- Drives the hollow input shaft of a robot's base reducer from a belt.
- Shaft: 45 mm outside, with a 6 mm key that stands 2.4 mm proud; 12.5 mm of shaft length is available.
- Belt: HTD 5M, 9 mm wide, 340 mm long.
- The motor's pulley has 40 teeth, at 70 mm centres, and the ratio must be 1:1. That pulley has a flange on its lower side only.
- Peak torque 4.7 N m, reversing; speed up to 4,750 rpm.
- Walls on both sides of the belt stand 73 mm apart, centred on this shaft.
- The pulley must be fixed along the shaft without reaching past its end.
- Dry space, shared with cables.
- 1,200 a year.

For 1:1 the pulley has 40 teeth, which makes it 62.5 mm over the tips. The grooves are 2.2 mm deep, so about 6.5 mm of metal remains between them and the 45 mm bore, and about 4 mm over the keyway.

The load is light. 4.7 N m at the bore's radius is 209 N, or about 8 MPa on the key's side, so 6061 is enough and keeps the inertia low. The blank is turned, the teeth are milled and the keyway is broached. A mould or sintering tool would hardly pay at this number.

There is one flange, 68 mm across, on the side opposite to the motor pulley's. Between them the two flanges keep the belt on, and the belt can be slipped on from the open side. It also leaves 11 mm of teeth for a 9 mm belt within the 12.5 mm length.

An M4 set screw opposite the key fixes the pulley along the shaft. At 6 mm long, it ends below the groove's root.

The part in CadQuery (millimetres):

```python
"""J1 input pulley, drawn upside down: its flange, here at z = 0, is on the upper side in the robot."""

import math
import cadquery as cq

# HTD 5M
pitch = 5
line = 0.57
root = 1.6
depth = 2.2
flank = 6
tip = 0.5
width = 12.5
flange = 1.5

teeth = 40
bore = 45
key = 6
screw = 4

tip_d = round(teeth * pitch / math.pi - 2 * line, 2)
rim = round(tip_d + pitch + 0.5)
key_top = bore / 2 + 0.4 * key


def polar(radius, angle):
    return radius * math.cos(math.radians(angle)), radius * math.sin(math.radians(angle))


def groove_side():
    """One side of the groove on +x: where the root's arc ends, then the start, middle and end of the tip's arc, which ends on the tip circle."""
    radius = tip_d / 2
    along, across = cq.Vector(*polar(1, flank)), cq.Vector(*polar(1, flank + 90))
    root_end = cq.Vector(radius - depth + root, 0) + across * root
    beside_root = root_end + across * tip
    length = math.sqrt((radius - tip) ** 2 - beside_root.dot(across) ** 2) - beside_root.dot(along)
    centre = beside_root + along * length
    outward = centre.normalized()
    middle = centre + (outward - across).normalized() * tip
    return [(p.x, p.y) for p in (root_end, root_end + along * length, middle, outward * radius)]


outside = [(tip_d - 0.6, width), (tip_d, width - 0.3), (tip_d, flange), (rim, flange), (rim, 0)]
inside = [(bore + 0.6, width), (bore, width - 0.3), (bore, 0.3), (bore + 0.6, 0)]
wheel = (
    cq.Workplane("XZ")
    .polyline([(d / 2, z) for d, z in outside[::-1] + inside])
    .close()
    .revolve(360, (0, 0, 0), (0, 1, 0))
)

side = groove_side()
root_end, tip_start, tip_middle, tip_end = side
low_root_end, low_tip_start, low_tip_middle, low_tip_end = [(x, -y) for x, y in side]
groove = (
    cq.Workplane("XY", origin=(0, 0, flange))
    .moveTo(*low_root_end)
    .threePointArc((tip_d / 2 - depth, 0), root_end)
    .lineTo(*tip_start)
    .threePointArc(tip_middle, tip_end)
    .lineTo(tip_end[0] + 1, tip_end[1])
    .lineTo(low_tip_end[0] + 1, low_tip_end[1])
    .lineTo(*low_tip_end)
    .threePointArc(low_tip_middle, low_tip_start)
    .close()
    .extrude(width)
    .val()
)
grooves = cq.Workplane("XY").polarArray(0, 0, 360, teeth).eachpoint(lambda loc: groove.moved(loc))

keyway = cq.Workplane("XY").box(key_top + 0.2, key, width, centered=(False, True, False))
screw_hole = cq.Workplane("YZ", origin=(0, 0, width / 2)).circle(screw / 2).extrude(-tip_d)

result = wheel.cut(grooves).cut(keyway).cut(screw_hole)
```
